- Locks a robot vacuum's bin in place, and is the handle by which it is pulled out. Two fingers press it down and pull.
- It slides up and down in a niche in the bin's rear, 60 mm wide.
- Datum: top of the niche's lower cover, and the niche's front wall; y back, z up.
- Niche ceiling at z 19.5. A slot 20.8 mm wide goes through it, from y 6 to 12.7.
- The outer rim has a radius of 165 mm, 15 mm behind the front wall at the middle.
- Robot's shell, which must be caught: inner face at y 12.5, lower edge at z 22.
- Two guide ribs at x ±12, 1.2 mm thick, reach back to y 5.5. Their draft makes that 1.9 mm and y 5.9 at the ceiling. Between them, at x 0, a screw boss reaches back to y 5.5.
- The cover is open at the top between x ±21.6, from the front wall back to y 12.7. In it, the door catch reaches up to z −14.5 and carries the spring. A post, 3.4 mm thick at its foot, stands inside the spring and ends at z 11.5.
- Spring: 4.4 mm across, standing at y 9.9 on z −14.5; 2 N at 32.5 mm.
- Load: a bin of about 0.5 kg.
- 60,000 a year.

One moulding has to be a hook, a button and a handle. The forces are a few newtons, so ABS is enough.

The tray is 1.8 mm thick and rests 4 mm above the cover, which gives 4 mm of travel. A tower in the middle, 23 mm wide, stops against the niche's ceiling. That leaves about 18 mm on each side for a fingertip. A raised lip along the rim gives the fingers an edge to pull on.

The hook on the tower passes up through the slot to z 25.5, so it overlaps the shell's edge by 3.5 mm; the 4 mm stroke frees it. Its rear face is nearly upright and holds the bin. Toward the front it slopes at 37° on three ribs, so a bin pushed home presses the latch down and clicks in.

The tower is hollow and houses the spring. The hollow tapers to 4.7 mm from front to rear at its top, which leaves the spring 0.15 mm in front and behind. With the tower's rear wall 0.3 mm further forward, the hollow would be 4.4 mm there, which is all spring, and the wall would stand 0.15 mm in the spring's way. A three-sided skirt reaches 14 mm below the tray, behind the guide ribs, and keeps the latch from tipping forward or back. Sideways, only the tray's notch round the ribs and the hook in its slot hold it, with play for about 2.5°. Pressed on one side alone, it can tip so far that the hook's other end stays caught; it takes both fingers to press it down straight.

CAD program (CadQuery, mm):

```python
"""Bin latch. A finger goes in on each side of its tower, presses the tray down, and pulls the bin out by the tray's lip.

It is drawn where it lies in the robot: the brief's datum is at y 150 and z 46.
"""

import math
import cadquery as cq

WALL = 2  # shells
THIN = 1.8  # cases and covers
DRAFT = 0.6
RIM = 165
EAVES = 68  # where the top shell meets the chassis
TOP = 79
BIN_TOP = 67.5
NICHE_W = 60
NICHE_Y = 150
COVER_TOP = 46
LATCH_TRAVEL = 4
LATCH_SPRING_Y = 159.9


def block(x0, x1, y0, y1, z0, z1, draft=DRAFT):
    """A rectangle stands at z0 and is drawn up to z1; it narrows on the way by the draft."""
    return (
        cq.Workplane("XY", origin=((x0 + x1) / 2, (y0 + y1) / 2, z0))
        .rect(x1 - x0, y1 - y0)
        .extrude(z1 - z0, taper=draft)
    )


def cone(r, z0, z1, draft=DRAFT):
    """A round about the robot's axis; it narrows on the way by the draft (a negative one widens it)."""
    height = z1 - z0
    return cq.Workplane(
        obj=cq.Solid.makeCone(r, r - height * math.tan(math.radians(draft)), height, cq.Vector(0, 0, z0))
    )


def niche(more, z0, height, draft=0):
    y0, y1 = NICHE_Y - more, 200
    outline = cq.Sketch().rect(NICHE_W + 2 * more, y1 - y0).vertices().fillet(11 + more)
    return (
        cq.Workplane("XY", origin=(0, (y0 + y1) / 2, z0))
        .placeSketch(outline)
        .extrude(height, taper=draft)
    )


LATCH_TOP = BIN_TOP - WALL

foot, front = COVER_TOP + LATCH_TRAVEL, 156.2


def tower(wall, z0, z1):
    """Its hollow clears the spring by 0.15 at the top."""
    return block(wall - 11.5, 11.5 - wall, front + wall, 170, z0, z1).intersect(cone(RIM - 1.4 - wall, z0, z1))


# tray
plate = (
    niche(-0.9, foot, THIN)
    .intersect(cq.Workplane("XY", origin=(0, 0, foot)).circle(RIM - 0.5).extrude(THIN))
    .cut(block(-13.2, 13.2, NICHE_Y, front, foot, foot + THIN, 0))
)
lip = (
    niche(-0.9, foot, 4.5, DRAFT)
    .intersect(cone(RIM - 0.5, foot, foot + 4.5))
    .cut(cone(RIM - 2.2, foot, foot + 4.5, -DRAFT))
)

# skirt below the tray, narrowing downwards
skirt = (
    cq.Workplane(cq.Plane((0, (front + 162) / 2, foot), (1, 0, 0), (0, 0, -1)))
    .rect(28, 162 - front)
    .extrude(14, taper=DRAFT)
)
spread = 15 * math.tan(math.radians(DRAFT))
skirt_hollow = block(
    -12.6 - spread, 12.6 + spread, front + 1.2 - spread, 170 + spread, foot - 15, foot
)

latch = (
    plate.union(lip)
    .union(tower(0, foot + 1, LATCH_TOP))
    .union(skirt)
    .cut(skirt_hollow)
    .cut(tower(1.2, foot, LATCH_TOP - 1.5))
)

hook = (
    cq.Workplane("YZ")
    .polyline([(156.4, LATCH_TOP), (162.1, LATCH_TOP), (162, EAVES + 3.5), (161.5, EAVES + 3.5), (156.5, BIN_TOP + 0.2)])
    .close()
    .extrude(RIM, both=True)
)
latch = latch.union(hook.intersect(block(-9, 9, 160.2, RIM, LATCH_TOP, TOP)))
for x in (-9.2, 0, 9.2):  # at 37 degrees: pushed home, the bin clicks in
    ramp = block(x - 0.8, x + 0.8, LATCH_SPRING_Y - 10, LATCH_SPRING_Y + 10, LATCH_TOP, TOP)
    latch = latch.union(hook.intersect(ramp))

result = latch
```
